A small hexagonal robot needs a guard round its left half that also reports a bump at the front. Measured from the robot's centre at the floor, x to the left and nose toward -y, the body's wall runs 22.4 mm outside a hexagon with corners (0, -45.5), (39.8, -22.5), (39.8, 23.3) and (0, 46.3). Pegs of 3 mm stand on it at (55.3, 30.5), (24.4, 52.2) and (20.5, -52.5), between ledges at z 29.85 and the cover's rim at z 32.4; notches there let the guard reach in. A switch plunger, when free, ends at (15.6, -51.4), z 31.4, and moves in at 45° toward the rear and the middle; it needs 0.75 N, switches after 0.8 mm and bottoms at 2.1 mm. Children pull the robot off a magnetic board by its sides, with 30 N. The robot may be 165 mm long, 150 mm wide and 50 mm high. Yearly need: 50,000.

One moulding does both jobs: its rear is anchored and its front bends. PC-ABS takes the knocks and the repeated flexing.

The band is 2.2 mm thick at its rims and 2.3 mm at half height, and runs from z 2.4 to 42.4. Two tabs, 2.4 mm thick with 3.2 mm holes, drop over the rear pegs, and the cover's rim traps them without screws.

Along the front flat the band stands about 1.6 mm clear of the body. Bending by 1.2° over some 82 mm moves the tip by 1.7 mm. A finger with a 45° face meets the plunger squarely and holds it in by 0.2 mm at rest, so that little travel is lost. The front peg runs in a slot 1.05 mm longer than it is wide, which stops the finger before the switch bottoms.

For the pull off a board, the side has a grip hollow 68 × 25 mm and 1.5 mm deep. The wall steps inward behind it and is 2 mm thick at the hollow's floor. The hollow's flank flares 1.8 to 1, so the step reaches 4.5 mm further out than the flank all round: that leaves 4.5 / √(1 + 1.8²) = 2.2 mm of wall round the hollow's edge. A reach of 2.5 mm would leave only about 1.3 mm there.

The model, in CadQuery:

```python
"""Left bumper."""

import math
import cadquery as cq

DRAFT = 0.6
CORE = 39.8
CORE_TIP = CORE * math.tan(math.radians(30))
REAR_SHOULDER, BUMPER_SHOULDER = 23.3, 23.8
HEIGHT = 45
BAND_LOW, BAND_HIGH, BAND_RIM_R, BAND_BELLY_R, BAND_T = 2.4, 42.4, 23.8, 27.8, 2.2
BAND_MID = (BAND_LOW + BAND_HIGH) / 2
BAND_THICK = 2.3  # at half height
NOSE_GAP, TAIL_GAP, TIP_CORNER, TIP_EDGE = 5, 0.6, 2.5, 0.6
GRIP, GRIP_DEPTH, GRIP_FLARE, GRIP_BLEND = (68, 25), 1.5, 1.8, 2
TAB_Z, TAB_T, TAB_W, TAB_PEG = 29.9, 2.4, 6.4, 3
TAB_ROOTS = (65.5, 46.5, 46.5)
SIDE_TAB, REAR_TAB, FINGER_PEG = (55.3, 30.5), (24.4, 52.2), (20.5, -52.5)
FINGER_FACE, FINGER_Y, FINGER_SLOT = (15.5, -51.3), (-56.3, -49.3), 1.05


def section(plane, points, arcs):
    """A closed section (radius, height). The points numbered in arcs lie midway on arcs."""
    outline = cq.Workplane(plane).moveTo(*points[0])
    for k in range(len(points)):
        after = (k + 1) % len(points)
        if after in arcs:
            outline = outline.threePointArc(points[after], points[(k + 2) % len(points)])
        elif k not in arcs:
            outline = outline.lineTo(*points[after])
    return outline.close()


def core_corners(shoulder):
    return [(CORE, -shoulder), (CORE, REAR_SHOULDER), (0, REAR_SHOULDER + CORE_TIP),
            (-CORE, REAR_SHOULDER), (-CORE, -shoulder), (0, -shoulder - CORE_TIP)]


def hexagon(points, arcs):
    """Carries a section along the six flats and round the six corners. One that reaches radius 0 gives a full body."""
    corners, body = core_corners(BUMPER_SHOULDER), cq.Workplane()
    for k, corner in enumerate(corners):
        c, s = math.cos(math.radians(60 * k)), math.sin(math.radians(60 * k))
        plane = cq.Plane(origin=(*corner, 0), xDir=(c, s, 0), normal=(s, -c, 0))
        body.add(section(plane, points, arcs).extrude(-math.dist(corner, corners[(k + 1) % 6])))
        body.add(section(plane, points, arcs).revolve(60, (0, 0), (0, -1)))
    heights = [z for r, z in points if r == 0]
    if heights:
        body.add(
            cq.Workplane("XY", origin=(0, 0, min(heights)))
            .polyline(corners).close()
            .extrude(max(heights) - min(heights))
        )
    return body.combine()


def band(outer=0.0, inner=0.0):
    """The bulged band with its round rims; outer and inner move its faces outward."""
    half, low, high = BAND_T / 2, BAND_LOW + BAND_T / 2, BAND_HIGH - BAND_T / 2
    slope = 2 * math.atan((BAND_BELLY_R - BAND_RIM_R - half) / (high - BAND_MID))
    dr, dz = half * math.cos(slope), half * math.sin(slope)
    return hexagon([(BAND_RIM_R + dr + outer, low - dz), (BAND_BELLY_R + outer, BAND_MID), (BAND_RIM_R + dr + outer, high + dz),
                    (BAND_RIM_R + (outer + inner) / 2, BAND_HIGH), (BAND_RIM_R - dr + inner, high - dz),
                    (BAND_BELLY_R - BAND_THICK + inner, BAND_MID), (BAND_RIM_R - dr + inner, low + dz),
                    (BAND_RIM_R + (outer + inner) / 2, BAND_LOW)], arcs=(1, 3, 5, 7))


def grip_cone(grow=0.0):
    """The flared rim of a grip hollow, opening along +x."""
    level = CORE + BAND_BELLY_R - 1.3
    return (
        cq.Workplane("YZ", origin=(level - 5, 0, BAND_MID))
        .slot2D(*(size + 2 * (grow - 5 * GRIP_FLARE) for size in GRIP))
        .workplane(offset=8)
        .slot2D(*(size + 2 * (grow + 3 * GRIP_FLARE) for size in GRIP))
        .loft(ruled=True)
    )


def tapered_bar(y, width, root):
    """A bar that runs from its root to x = 0, tapered inward."""
    return (
        cq.Workplane("ZY", origin=(root, y, TAB_Z + TAB_T / 2))
        .rect(TAB_T, width)
        .extrude(root, taper=DRAFT)
    )


def bumper_tabs():
    """Two anchor tabs, and the finger that presses the switch, tapered inward from their roots."""
    (face_x, face_y), (y0, y1), far = FINGER_FACE, FINGER_Y, 2 * CORE
    base = cq.Workplane("XY", origin=(0, 0, TAB_Z - 1))
    side, rear = (
        base.center((x + far) / 2, y)
        .slot2D(far - x + TAB_W, TAB_W)
        .extrude(TAB_T + 2)
        .intersect(tapered_bar(y, TAB_W, root))
        for (x, y), root in zip((SIDE_TAB, REAR_TAB), TAB_ROOTS)
    )
    finger = (
        base.polyline([(face_x + y1 - face_y, y1), (face_x - 2, face_y - 2), (face_x - 2, y0), (far, y0), (far, y1)])
        .close()
        .extrude(TAB_T + 2)
        .intersect(tapered_bar((y0 + y1) / 2, y1 - y0, TAB_ROOTS[2]))
    )
    return side.union(rear).union(finger).intersect(band_middle()).cut(peg_holes())


def peg_holes():
    """Holes of the anchor tabs, and the slot that limits the finger's travel."""
    base = cq.Workplane("XY", origin=(0, 0, TAB_Z - 1))
    turn = math.radians(-55)
    holes = base.pushPoints([SIDE_TAB, REAR_TAB]).circle(TAB_PEG / 2 + 0.1).extrude(TAB_T + 2)
    slot = (
        base.center(FINGER_PEG[0] + FINGER_SLOT / 2 * math.cos(turn), FINGER_PEG[1] + FINGER_SLOT / 2 * math.sin(turn))
        .slot2D(FINGER_SLOT + TAB_PEG + 0.2, TAB_PEG + 0.2, -55)
        .extrude(TAB_T + 2)
    )
    return holes.union(slot)


def band_middle():
    """All that lies inside the middle of the band's wall."""
    low, high = BAND_LOW + BAND_T / 2, BAND_HIGH - BAND_T / 2
    return hexagon([(0, -20), (BAND_RIM_R, -20), (BAND_RIM_R, low), (BAND_BELLY_R - GRIP_DEPTH - 0.5, BAND_MID),
                    (BAND_RIM_R, high), (BAND_RIM_R, 65), (0, 65)], arcs=(3,))


def make_left_bumper():
    floor_rim = BAND_RIM_R + BAND_T / 2 - GRIP_DEPTH - 0.3
    hollow = grip_cone().cut(
        hexagon([(0, BAND_LOW), (floor_rim, BAND_LOW), (BAND_BELLY_R - GRIP_DEPTH, BAND_MID),
                 (floor_rim, BAND_HIGH), (0, BAND_HIGH)], arcs=(2,))
    )
    # leaves 2 behind the hollow's floor, and 2.2 round its edge
    backing = band(-0.8, -1.2).intersect(grip_cone(4.5))

    nose = (
        cq.Workplane("XZ", origin=(NOSE_GAP / 2, 0, BAND_LOW - 0.05))
        .rect(2 * CORE - NOSE_GAP / 2, BAND_HIGH - BAND_LOW + 0.1, centered=False)
        .extrude(2 * CORE)
        .edges("|Y")
        .fillet(TIP_CORNER)
    )
    tail = cq.Workplane("XY", origin=(TAIL_GAP / 2, -20, 0)).box(
        2 * CORE - TAIL_GAP / 2, 2 * CORE + 20, HEIGHT, centered=False
    )

    bumper = band().intersect(nose.union(tail))
    # both long edges of the nose tip
    bumper = (
        bumper.edges()
        .filter(lambda e: e.BoundingBox().xmax < NOSE_GAP / 2 + TIP_CORNER and e.Center().y < 0 and e.Length() > 10)
        .fillet(TIP_EDGE)
    )
    bumper = bumper.union(backing).cut(hollow)
    # the mouth of the grip hollow
    bumper = (
        bumper.edges()
        .filter(lambda e: e.geomType() != "CIRCLE" and e.positionAt(0.5).x > CORE + BAND_BELLY_R - 2)
        .fillet(GRIP_BLEND)
    )
    return bumper.union(bumper_tabs())


result = make_left_bumper()
```
